A walking-assist frame has a U-shaped tube round the wearer's back. This piece covers the wearer's side of the right arm and helps to clamp the arm's covers to the tube.

- Tube: 16 mm across. From the middle of its back run it goes 88 mm straight, then 90 degrees round a 100 mm bend, then forward. Its plane falls 16 degrees toward the front.
- Two outer covers, a shell and a grip under it, meet this piece on the tube's centre surface. Four 2.2 mm tapping screws join them to it, 127, 150, 176 and 222 mm along the tube, at -64, +9, -33 and -37.5 mm from the back run's height. The first two hold the shell, the last two the grip. No screw may show from outside.
- The back cover ends 104 mm to the side of the middle.
- A band closes the front end, 14.5 mm past the bend, over an oval 30 mm thick and 40 mm deep.
- Cables of 3, 2.2 and 2.2 mm pass under the tube.
- Dry use; 40 a year.

The surface changes from a tall back section to a slim oval while it follows a bend, and only 40 are needed. I sinter it in PA12 and paint it, which needs no mould and no draft.

The skin is 1.8 mm thick. Two ribs, 3 mm thick, have half-round seats for the 16 mm tube, so the covers are held by the tube and not by their skins. Their mouths are eased at the parting, so that the piece goes on in one move. Below the tube the section stays open for the three cables.

The screws enter from the wearer's side. Each has a 7.5 mm boss with a 2.6 mm hole and a 4.8 mm recess that leaves 3 mm under the head. A gap of 0.2 mm parts it from the back cover. The front edge ends inside the band, which hides it and ties it to the outer covers.

The model, in build123d:

```python
"""Right liner."""

import math
from functools import cache
from build123d import *

SIDES = LEFT, RIGHT = -1, 1  # the wearer faces -x
SUB, CUT = Mode.SUBTRACT, Mode.INTERSECT
UP = (Align.CENTER, Align.CENTER, Align.MIN)
CLEAR_WIDTH = 340
HINGE_A = 18
HINGE_Y = CLEAR_WIDTH / 2 + HINGE_A  # the tube's straight arm, from the middle
TUBE_RISE = 16
TUBE_D = 16
TUBE_BEND = 100
TUBE_END = 47
TUBE_X, TUBE_Z = 157, 132  # middle of the back run
TUBE_BACK = HINGE_Y - TUBE_BEND
BEND_END = TUBE_BACK + TUBE_BEND * math.pi / 2
WALL, SEAM = 1.8, 0.2
ARM_DROP = 3
BAND_AT = 14.5
BAND_W = 9
BAND_SKEW = 6
SHELL_ROWS = [
    (0, 12, 23.5, 15, 153, 96, 4.5, 3.6), (40, 12, 22, 15, 153, 97, 4.5, 3.6), (80, 12, 17.5, 17, 153, 101, 4.3, 3.4),
    (95, 12, 15.5, 20, 152.5, 104, 4.2, 3.2), (110, 12, 14, 28, 152, 108, 4, 3), (125, 12.5, 13, 44, 150.5, 112, 3.7, 2.8),
    (140, 13, 13, 63, 149, 115, 3.4, 2.7), (155, 13.5, 13.5, 78, 147, 117, 3.2, 2.7), (170, 14, 14, 86, 144.5, 117, 3, 2.7),
    (185, 14.5, 14.5, 90, 141, 116, 2.9, 2.8), (200, 15, 15, 91, 137, 114, 2.8, 2.8), (215, 15, 15, 89, 132, 110.5, 2.8, 2.8),
    (230, 15, 15, 85, 127, 106, 2.8, 2.8), (245, 15, 15, 80.6, 122.2, 101.4, 2.8, 2.8), (260, 15, 15, 76.4, 118, 97.2, 2.8, 2.8),
    (275, 15, 15, 72.3, 113.9, 93.1, 2.8, 2.8),
]
LINER_SEAM = 104  # the back shell ends here
SHELL_SCREWS = [(24, 28), (76, 30), (20, 145.5), (76, 145.5), (127, 68), (150, 141), (176, 99), (222, 94.5)]  # along the tube, height
SADDLES = [44, 132, 238]  # ribs that clamp the tube
COVER_L, COVER_H, COVER_Z, COVER_CORNER = 232, 102, 84, 43
COVER_X = 189
COVER_CROWN = 380
COVER_SKIRT = 9
COVER_GAP, LEDGE_W, LEDGE_T = 0.4, 4, 3  # the cover's skirt stands on a ledge of the shells
COVER_POSTS = [(a * 90, COVER_Z + b * 32) for a in (-1, 1) for b in (-1, 1)]
POST_FOOT = 156
BOARD_X = 152.5
BOARD_Z = 82
BOARD_HOLES = [(a * 50, b * 24) for a in (-1, 1) for b in (-1, 1)]
BACK_FACE = 144.5
BACK_SCREWS = [(a * 9, z) for a in (-1, 1) for z in (44, 119.5)]


def polar(r, degrees, centre=(0, 0)):
    return (centre[0] + r * math.cos(math.radians(degrees)), centre[1] + r * math.sin(math.radians(degrees)))


def rod(d, z0, z1, mode=Mode.ADD):
    """A cylinder on the current locations' z, from z0 to z1."""
    with Locations((0, 0, min(z0, z1))):
        Cylinder(d / 2, abs(z1 - z0), align=UP, mode=mode)


def block(xs, ys, zs, mode=Mode.ADD):
    with Locations([tuple((a + b) / 2 for a, b in (xs, ys, zs))]):
        Box(*(abs(b - a) for a, b in (xs, ys, zs)), mode=mode)


def blend(rows, x):
    """The row at x, on curves that pass through the given rows and never overshoot them."""
    rates = [[(v - u) / (b[0] - a[0]) for u, v in zip(a, b)] for a, b in zip(rows, rows[1:])]
    slopes = [rates[0], *([2 * p * q / (p + q) if p * q > 0 else 0 for p, q in zip(a, b)] for a, b in zip(rates, rates[1:])), rates[-1]]
    k = min(max(sum(r[0] <= x for r in rows) - 1, 0), len(rows) - 2)
    h = rows[k + 1][0] - rows[k][0]
    t = (x - rows[k][0]) / h
    return [(1 + 2 * t) * (1 - t) ** 2 * a + t * (1 - t) ** 2 * h * p + t * t * (3 - 2 * t) * b + t * t * (t - 1) * h * q
            for a, b, p, q in zip(rows[k], rows[k + 1], slopes[k], slopes[k + 1])]


def steps(a, b, count):
    return [a + (b - a) * k / count for k in range(count + 1)]


def oval(plane, left, right, down, up, n_down, n_up, count=14):
    """A closed section about the plane's origin, in a lower and an upper half. n: 2 is an ellipse, 5 nearly square."""
    halves = []
    for way, high, n in ((-1, down, n_down), (1, up, n_up)):
        unit = [Vector(polar(way, turn)) for turn in steps(0, 180, count)]
        unit = [p / (abs(p.X) ** n + abs(p.Y) ** n) ** (1 / n) for p in unit]
        points = [plane.from_local_coords((p.X * (right if p.X > 0 else left), p.Y * high, 0)) for p in unit]
        rise = plane.y_dir * way * high * math.pi / count
        halves.append(Edge.make_spline(points, [rise, -rise], parameters=list(range(count + 1)), scale=False))
    return Wire(halves)


def thinned(rows, x, i, wall):
    """What a wall takes off column i of the rows at x: more where that side slopes."""
    return wall * math.hypot(1, (blend(rows, x + 1)[i] - blend(rows, x - 1)[i]) / 2)


TUBE = Pos(TUBE_X, 0, TUBE_Z) * Rot(0, -TUBE_RISE, 0)  # in the frame's axes
BAND = TUBE * Pos(-TUBE_BEND - BAND_AT, -HINGE_Y, -ARM_DROP) * Rot(0, -BAND_SKEW, 0)  # left; x runs up the arm


def on_tube(s):
    """The tube's middle and heading at s from the middle of the back, in the tube's axes; left is negative."""
    side, run = math.copysign(1, s), abs(s)
    turn = min(max(run - TUBE_BACK, 0) / TUBE_BEND, math.pi / 2)
    x, y = TUBE_BEND * (math.cos(turn) - 1) - max(run - BEND_END, 0), min(run, TUBE_BACK) + TUBE_BEND * math.sin(turn)
    return Vector(x, side * y, 0), Vector(-side * math.sin(turn), math.cos(turn), 0)


def station(s, height=0):
    """The frame's cross plane at s, in the frame's axes: x points away from the wearer, y up."""
    at, heading = on_tube(s)
    normal = Vector(heading.Y, -heading.X * math.cos(math.radians(TUBE_RISE)), 0).normalized()
    centre = (TUBE * Pos(at)).position
    return Plane((centre.X, centre.Y, height), x_dir=normal, z_dir=normal.cross(Vector(0, 0, 1)))


def outward(s, height):
    """A place on the shells' parting whose z points away from the wearer and whose y is up."""
    cross = station(s, height)
    return Location(Plane(cross.origin, x_dir=-cross.z_dir, z_dir=cross.x_dir))


def tube_line():
    end = BEND_END + TUBE_END
    a, b, c, d, e, f, g, h = (on_tube(side * s)[0] for side in SIDES for s in (end, BEND_END, (BEND_END + TUBE_BACK) / 2, TUBE_BACK))
    return Wire([Edge.make_line(a, b), Edge.make_three_point_arc(b, c, d), Edge.make_line(d, h), Edge.make_three_point_arc(h, g, f), Edge.make_line(f, e)])


@cache
def tube_body(d):
    line = tube_line()
    return Solid.sweep(Face(Wire.make_circle(d / 2, Plane(line @ 0, z_dir=line % 0))), line)


@cache
def shell_body(wall=0.0):
    """The skin of the whole U, or the room inside it."""
    sections, rows = [], [(-row[0], *row[1:]) for row in SHELL_ROWS[:0:-1]] + SHELL_ROWS
    for s in steps(rows[0][0], rows[-1][0], 36):
        _, inside, outside, bottom, top, widest, n_up, n_down = blend(rows, s)
        below, above = (thinned(rows, s, i, wall) for i in (3, 4))
        sections.append(oval(station(s, widest), inside - wall, outside - wall, widest - bottom - below, top - widest - above, n_down, n_up))
    return Solid.make_loft(sections)


@cache
def within_parting():
    """All that lies on the wearer's side of the shells' parting."""
    a, b, c, d, e, f = (station(side * s).origin for side in SIDES for s in (BEND_END + TUBE_END, BEND_END, TUBE_BACK))
    squash = TUBE_BEND * math.cos(math.radians(TUBE_RISE))
    arcs = [Edge.make_ellipse(squash, TUBE_BEND, Plane((TUBE_X - squash, side * TUBE_BACK, 0)), *angles) for side, angles in ((LEFT, (270, 360)), (RIGHT, (0, 90)))]
    edges = [Edge.make_line(*pair) for pair in ((a, b), (c, f), (e, d), (d, a))]
    return Solid.extrude(Face(Wire.combine(edges + arcs)[0]), (0, 0, 200))


def crown(drop):
    """The ball on which the rear cover lies, drop mm under its face."""
    return Solid.make_sphere(COVER_CROWN - drop, Plane((COVER_X - COVER_CROWN, 0, COVER_Z), x_dir=(-1, 0, 0), z_dir=(0, 0, 1)))


def cover_prism(grow):
    with BuildSketch(Plane.YZ.offset(TUBE_X - 10)) as sketch:
        with Locations((0, COVER_Z)):
            RectangleRounded(COVER_L + 2 * grow, COVER_H + 2 * grow, COVER_CORNER + grow)
    return Solid.extrude(sketch.sketch.face(), (60, 0, 0))


def board_at():
    """The control board's underside; its x runs to the right."""
    return Location(Plane.YZ.offset(BOARD_X)) * Pos(0, BOARD_Z, 0)


def shell_screws(side):
    return [outward(side * s, z) for s, z in SHELL_SCREWS]


@cache
def hollow_frame():
    """The whole hollow U with its bosses and saddles, before it is parted."""
    screws = shell_screws(LEFT) + shell_screws(RIGHT)
    saddles = [TUBE * Location(Plane(at, x_dir=heading, z_dir=(0, 0, 1))) for s in SADDLES for at, heading in (on_tube(-s), on_tube(s))]
    with BuildPart() as room:
        add(shell_body(WALL))
        add(cover_prism(COVER_GAP + WALL + SEAM).cut(cover_prism(-LEDGE_W - 1), crown(COVER_SKIRT + LEDGE_T)), mode=SUB)
        with Locations(screws):
            rod(7.5, -30, -0.5, SUB)
            rod(5.5, -1, 30, SUB)
        with Locations(saddles):
            Box(3, 60, TUBE_D + 5, mode=SUB)
        with Locations(board_at()), Locations(BOARD_HOLES):
            rod(7, -15, 0, SUB)
        with Locations(Plane.YZ.offset(BACK_FACE)), Locations(BACK_SCREWS):
            rod(7, 0, 11, SUB)
        with Locations(Plane.YZ.offset(POST_FOOT)), Locations(COVER_POSTS):
            rod(9, -20, 0, SUB)
    with BuildPart() as frame:
        add(shell_body())
        add(room.part, mode=SUB)
        add(tube_body(TUBE_D).moved(TUBE), mode=SUB)
        with Locations(saddles):  # their mouths are eased, so that each shell goes on in one move
            Box(4, 8, TUBE_D + 1.5, mode=SUB)
        with Locations(BAND, BAND * Pos(0, 2 * HINGE_Y, 0)):
            block((-40, WALL - BAND_W / 2), (-30, 30), (-40, 40), SUB)
    return frame.part


@cache
def inner_half():
    with BuildPart() as half:
        add(hollow_frame())
        add(within_parting(), mode=CUT)
        with Locations(shell_screws(LEFT) + shell_screws(RIGHT)):
            rod(2.6, -4, 0, SUB)
            rod(4.8, -30, -3, SUB)
    return half.part


@cache
def make_left_liner():
    with BuildPart() as liner:
        add(inner_half())
        block((0, 200), (-250, -LINER_SEAM - SEAM), (0, 200), CUT)
    return liner.part


piece = make_left_liner()

with BuildPart() as other:
    add(piece)
    mirror(about=Plane.XZ, mode=Mode.REPLACE)

result = other.part
```
